Needed: the shaft of an 850 W servo motor. z = 0 is the motor's mounting face, positive toward the driven machine.

- Machine end: 19 h6 from z = 18 to 58, key 5 x 5 x 25 mm, M5 thread 12 mm deep.
- Seal lip: 24 mm, near z = 10.
- Front bearing: bore 25 mm, z = -14 to 1, inner ring 33.6 mm outside, fitted from the front and held by a 25 x 1.2 circlip.
- Rotor: bore 30 mm, z = -66 to -20, pressed on from the rear. Its sheets, z = -63 to -23, have a tongue 5 mm wide and 1.7 mm high.
- Rear bearing: bore 20 mm, z = -105 to -91, inner ring 28.6 mm outside.
- Encoder: face at z = -113, bore 9 mm and 7.5 mm deep with a flat 4.02 mm from the axis, central M4 screw.
- Loads at the tip: 490 N across, 98 N along; 13.8 N m peak; 3,000 rpm.
- 20,000 a year.

I turn it from C45 bar, harden it under the seal lip and grind all seats in one holding, so that bearings, rotor and shaft end share an axis.

The diameters fall away from a 33 mm collar between z = -20 and -14. Toward the front come 25, 24 and 19 mm; toward the rear 30, 26, 20, 14 and 9 mm. Every ring slides freely until it reaches its own seat. The collar stops the front bearing on one side and the rotor on the other.

The highest bending stress is at the 19 mm shoulder: 490 N × 40 mm / 673 mm³ = 29 MPa, low for C45.

The rotor seat is 30.06 mm for a press fit. A groove 5.1 mm wide guides the tongues, with 0.2 mm free under them. The journals are 0.012 mm tight. At the rear, a 9 mm stub with a flat 4 mm from the axis keeps the encoder at its angle, and an M4 thread clamps it.

CAD program (FreeCAD, mm):

```python
"""Shaft."""

import math
import FreeCAD as App
import Part
from FreeCAD import Vector

CORE_DRAFT = 2.5
PITCH = {2.5: 0.45, 3: 0.5, 4: 0.7, 5: 0.8, 6: 1}
DRILL_POINT = 140
FRAME_REAR = -65
FRAME_SHOULDER_T = 2
FRONT_BEARING, FRONT_BEARING_Z = (25, 52, 15, 33.6), -14  # 6205, fixed
REAR_BEARING, REAR_BEARING_Z = (20, 47, 14, 28.6), -105  # 6204, sliding
BEARING_TIGHT = 0.012
FRONT_SHOULDER = FRONT_BEARING_Z + FRONT_BEARING[2]
SEAL_D = 24
CLIP_GROOVE = 23.9
CLIP_SLOT = 1.3
SHEET_T = 0.5
SHEETS = 80
CORE_REAR, CORE_L = FRAME_REAR + FRAME_SHOULDER_T, SHEETS * SHEET_T  # rear end and length of the rotor's sheets
CORE_FRONT = CORE_REAR + CORE_L
ROTOR_BORE = 30
ROTOR_TIGHT = 0.06
TONGUE_W, TONGUE_H = 5, 1.7
BALANCE_T = 3
SHAFT_D, SHAFT_TIP, SHAFT_L, SHAFT_TAP = 19, 58, 40, 12
KEY_W, KEY_L, KEY_DEPTH, KEY_Z = 5, 25, 3, 43.5
SHAFT_UNDER, KEY_TIGHT = 0.006, 0.03  # h6 and P9
COLLAR_D, WAIST_D, NECK_D, STUB_D = 33, 26, 14, 9
JOURNAL_FRONT, CORE_SEAT_END, NECK_END, STUB_END, STUB_TAP = 4.2, CORE_REAR - BALANCE_T - 1, -113, -120, 9
STUB_PLAY, STUB_FLAT, STUB_FLAT_Z = 0.02, 4, NECK_END - 0.5
GROOVE_W, GROOVE_FLOOR, GROOVE_ENDS = TONGUE_W + 0.1, ROTOR_BORE / 2 - TONGUE_H - 0.2, (CORE_FRONT - 0.1, CORE_SEAT_END)
SHAFT_FRONT = [(SHAFT_D - SHAFT_UNDER, SHAFT_TIP, SHAFT_TIP - SHAFT_L, 1), (SEAL_D, SHAFT_TIP - SHAFT_L, JOURNAL_FRONT, 1),
               (FRONT_BEARING[0] + BEARING_TIGHT, JOURNAL_FRONT, FRONT_BEARING_Z, (FRONT_BEARING[0] + BEARING_TIGHT - SEAL_D) / 2),
               (COLLAR_D, FRONT_BEARING_Z, CORE_FRONT + BALANCE_T, 0.5)]
SHAFT_REAR = [(STUB_D - STUB_PLAY, STUB_END, NECK_END, 0.5), (NECK_D, NECK_END, REAR_BEARING_Z - 0.5, 0.3),
              (REAR_BEARING[0] + BEARING_TIGHT, REAR_BEARING_Z - 0.5, REAR_BEARING_Z + REAR_BEARING[2], 0.5),
              (WAIST_D, REAR_BEARING_Z + REAR_BEARING[2], CORE_SEAT_END, 0.3),
              (ROTOR_BORE + ROTOR_TIGHT, CORE_SEAT_END, CORE_FRONT + BALANCE_T, 0.8)]
KEY_SEAT = App.Placement(Vector(KEY_DEPTH - SHAFT_D / 2, 0, KEY_Z), App.Rotation(Vector(0, 1, 0), -90))
BACKWARD = App.Rotation(Vector(1, 0, 0), 180)


def lean(length, angle=CORE_DRAFT):
    """How far a slope rises over a length; here, the height of a drill's point."""
    return abs(length) * math.tan(math.radians(angle))


def half_section(points):
    """Half a section through the axis, to revolve."""
    corners = [Vector(r, 0, z) for r, z in points]
    return Part.Face(Part.makePolygon(corners + corners[:1]))


def turned(points):
    """A half section revolved about the shaft's axis."""
    return half_section(points).revolve(Vector(0, 0, 0), Vector(0, 0, 1), 360)


def slot(centers, width, depth):
    """A round-ended slot along x, centred on the origin and rising along z."""
    x, r = centers / 2, width / 2
    wire = Part.Wire([
        Part.LineSegment(Vector(-x, -r, 0), Vector(x, -r, 0)).toShape(),
        Part.Arc(Vector(x, -r, 0), Vector(x + r, 0, 0), Vector(x, r, 0)).toShape(),
        Part.LineSegment(Vector(x, r, 0), Vector(-x, r, 0)).toShape(),
        Part.Arc(Vector(-x, r, 0), Vector(-x - r, 0, 0), Vector(-x, -r, 0)).toShape(),
    ])
    return Part.Face(wire).extrude(Vector(0, 0, depth))


def drill_depth(size, depth):
    """Depth of a blind tapped hole, to the drill's tip."""
    return depth + 3 * PITCH[size] + lean((size - PITCH[size]) / 2, 90 - DRILL_POINT / 2)


def tapped_hole(size, depth):
    core = (size - PITCH[size]) / 2
    return turned([(0, 0), (size / 2, 0), (size / 2, -depth), (core, -depth), (core, -depth - 3 * PITCH[size]),
                   (0, -drill_depth(size, depth))])


def shaft_contour(steps):
    """The outline (radius, z) of a row of shaft steps."""
    points = [p for d, end, root, lead in steps for p in ((d / 2 - lead, end), (d / 2, end + math.copysign(lead, root - end)), (d / 2, root))]
    # a lead-in as high as its step leaves no shoulder
    return points[:1] + [b for a, b in zip(points, points[1:]) if b[1] != a[1] or b[0] > a[0] + 0.01]


shaft = turned([(0, SHAFT_TIP), *shaft_contour(SHAFT_FRONT), *reversed(shaft_contour(SHAFT_REAR)), (0, STUB_END)])

# circlip groove
shaft = shaft.cut(turned([(CLIP_GROOVE / 2, FRONT_SHOULDER), (CLIP_GROOVE / 2 + 2, FRONT_SHOULDER),
                          (CLIP_GROOVE / 2 + 2, FRONT_SHOULDER + CLIP_SLOT), (CLIP_GROOVE / 2, FRONT_SHOULDER + CLIP_SLOT)]))

# keyway, P9
key_width = KEY_W - KEY_TIGHT
keyway = slot(KEY_L - key_width, key_width, 2 * KEY_DEPTH)
shaft = shaft.cut(keyway.transformed(KEY_SEAT.toMatrix()))

# groove for the laminations' tongues
groove = slot(GROOVE_ENDS[0] - GROOVE_ENDS[1], GROOVE_W, 2 * TONGUE_H)
groove_seat = App.Placement(Vector(GROOVE_FLOOR, 0, sum(GROOVE_ENDS) / 2), App.Rotation(Vector(0, 1, 0), 90))
shaft = shaft.cut(groove.transformed(groove_seat.toMatrix()))

# the flat keeps the encoder at its angle to the poles
shaft = shaft.cut(Part.makeBox(STUB_D, STUB_D, STUB_D, Vector(STUB_FLAT, -STUB_D / 2, STUB_FLAT_Z - STUB_D)))

shaft = shaft.cut(tapped_hole(5, SHAFT_TAP).translated(Vector(0, 0, SHAFT_TIP)))
shaft = shaft.cut(tapped_hole(4, STUB_TAP).transformed(App.Placement(Vector(0, 0, STUB_END), BACKWARD).toMatrix()))

result = shaft.removeSplitter()
Part.show(result)
```
